Dust and chips lie on a linear guide's rail, and the block must push them ahead of its balls. This seal does that at each end. Positions are (across, height) in mm from the rail's centreline and the bed.

- Rail: head ±16.4, from 6.3 to 9.3 high, with grooves of 1.24 radius centred at (±16.635, 9.535) and (±16.635, 6.065). Neck ±14 at 6.3, rounded 0.7; ±14.6 at 3.7; then 45° outward to the foot.
- Behind it: a cap face ±24.6 wide, 2.5 to 16.6 high.
- Core: a 0.6 mm steel arch against that face, inner edges at ±17.4 and 10.3 high, outer edges at ±24 and 16.
- Screw heads of 3.2 at (±22, 7.8) bear on the steel. So does, at (0, 13), a grease nipple, 4 across flats, at one end of the block and a plug with a 4.5 head at the other.
- Low drag; grease, coolant mist, 0 to 60 °C.
- 40,000 a year.

The lip has to follow every groove of the rail yet hardly press on it. I use nitrile rubber, 1.6 mm thick over the cap's full outline, injected and cured onto the steel arch.

Round the rail the rubber stands back 0.6 mm, and from there a lip leans outward, away from the block. It tapers to a 0.25 mm tip that reaches 0.4 mm beyond the seal's face and overlaps the rail by 0.15 mm, in the grooves too. A leaning lip bends instead of being crushed; I estimate 0.02 N/mm, to be tested. Its taper also lets it strip from the mould.

Openings of 3.4 mm and 4.8 mm go down to the steel, so screws and nipple or plug clamp metal and not rubber. Two small windows above the rail let pins in the mould hold the plate down while the rubber flows in.

CAD program (CadQuery, mm):

```python
"""End seal."""

from math import cos, isclose, radians, sin
import cadquery as cq

RAIL_W = 33
RAIL_H = 9.3
FOOT_H, WAIST_X, RIDGE_X, RIDGE_Z = 1.8, 14.6, 16.4, 7.8
NECK_X, NECK_Z, NECK_R = 14, 6.3, 0.7  # room under the ridge for the wire that keeps the lower balls in the block
EDGE = 0.3
BALL_D, RACE_R, CONTACT = 2.381, 1.24, 45  # 3/32 inch balls
BALL_X, ROW_RISE = 16.6, 1.7
UNDER = 2.5
CORNER = 1
ROOT_R = 0.5
SCREW_X = 22
SCREW_CLEAR = 1.8
CAP_W = 49.2
CAP_TOP = 16.6
PORT_Z = 13
SEAL_T, HEAD_CLEAR, SEAL_PORT_D = 1.6, 3.4, 4.8
WINDOW_X, WINDOW_Z, WINDOW_W, WINDOW_H = 16.2, 12, 1.6, 0.9
EYE_X, EYE_D, EYE_DEPTH = 15.9, 2.8, 0.2
PLATE_T, PLATE_INSET, PLATE_GAP, PORT_CLEAR = 0.6, 0.6, 1, 3.2
LIP_SQUEEZE, LIP_TIP, LIP_REACH, LIP_RELIEF = 0.15, 0.25, 0.4, 0.6
SIDES = (1, -1)
SCREWS = [(side * SCREW_X, RIDGE_Z) for side in SIDES]


def symmetric(*half):
    return [*half, *[(-x, z) for x, z in reversed(half)]]


def race_centres():
    """Centres of the rail's raceways, set off so that the balls touch at the contact angle."""
    shift = RACE_R - BALL_D / 2
    x, rise = BALL_X + shift * cos(radians(CONTACT)), ROW_RISE + shift * sin(radians(CONTACT))
    return symmetric((x, RIDGE_Z - rise), (x, RIDGE_Z + rise))


def rail_outline(gap):
    """The rail's outline, with a gap all round."""
    foot = RAIL_W / 2
    corners = symmetric((foot, 0), (foot, FOOT_H), (WAIST_X, FOOT_H + RAIL_W / 2 - WAIST_X),
                        (NECK_X, NECK_Z), (RIDGE_X, NECK_Z), (RIDGE_X, RAIL_H))
    rail = cq.Face.makeFromWires(cq.Wire.makePolygon([cq.Vector(x, z, 0) for x, z in corners], close=True))
    rail = rail.fillet2D(NECK_R, [v for v in rail.Vertices() if isclose(abs(v.X), NECK_X)])
    return (
        cq.Sketch()
        .face(rail.outerWire().offset2D(gap, "intersection")[0])
        .push(race_centres())
        .circle(RACE_R - gap, mode="s")
        .clean()
    )


def plate_corners():
    inner, outer, bottom = RIDGE_X + PLATE_GAP, CAP_W / 2 - PLATE_INSET, UNDER + PLATE_INSET
    return symmetric((inner, RAIL_H + PLATE_GAP), (inner, bottom), (outer - CORNER, bottom),
                     (outer, bottom + CORNER), (outer, CAP_TOP - PLATE_INSET))


def make_seal_plate():
    """The end seal's steel core, on which the screws and the nipple bear."""
    return (
        cq.Workplane("XZ")
        .polyline(plate_corners())
        .close()
        .extrude(PLATE_T)
        .edges("|Y")
        .fillet(ROOT_R)
        .pushPoints(SCREWS)
        .circle(SCREW_CLEAR / 2)
        .cutBlind(PLATE_T)
        .pushPoints([(0, PORT_Z)])
        .circle(PORT_CLEAR / 2)
        .cutBlind(PLATE_T)
    )


def lip_taper(*stations):
    """A taper round the rail, through stations of depth and gap."""
    outlines = [rail_outline(gap).moved(cq.Location(cq.Vector(0, 0, depth))) for depth, gap in stations]
    return cq.Workplane("XZ").placeSketch(*outlines).loft(ruled=True)


def lip_relief():
    """The room behind the wiping lip, which leans outward and so bends away from the rail."""
    return lip_taper((0, LIP_RELIEF), (PLATE_T, LIP_RELIEF), (SEAL_T + LIP_REACH, -LIP_SQUEEZE))


cap = (
    cq.Workplane("XZ")
    .moveTo(0, (UNDER + CAP_TOP) / 2)
    .rect(CAP_W, CAP_TOP - UNDER)
    .extrude(SEAL_T)
    .edges("|Y and <Z")
    .chamfer(CORNER)
    .edges("|Y and >Z")
    .fillet(EDGE)
)
eyes = (
    cq.Workplane("XZ", origin=(0, -SEAL_T, 0))
    .pushPoints(symmetric((EYE_X, RIDGE_Z)))
    .circle(EYE_D / 2)
    .extrude(-EYE_DEPTH)
)
above = cq.Workplane("XY", origin=(0, 0, UNDER)).box(2 * CAP_W, 2 * CAP_W, CAP_TOP, centered=(True, True, False))

# Openings down to the plate
openings = (
    cq.Workplane("XZ")
    .pushPoints(SCREWS)
    .circle(HEAD_CLEAR / 2)
    .pushPoints([(0, PORT_Z)])
    .circle(SEAL_PORT_D / 2)
    .pushPoints(symmetric((WINDOW_X, WINDOW_Z)))
    .rect(WINDOW_W, WINDOW_H)
    .extrude(SEAL_T)
)

result = (
    cap.cut(eyes)
    .union(lip_taper((SEAL_T - EYE_DEPTH, LIP_RELIEF), (SEAL_T + LIP_REACH, LIP_TIP - LIP_SQUEEZE)))
    .cut(lip_relief())
    .intersect(above)
    .cut(openings)
    .cut(make_seal_plate())
)
```
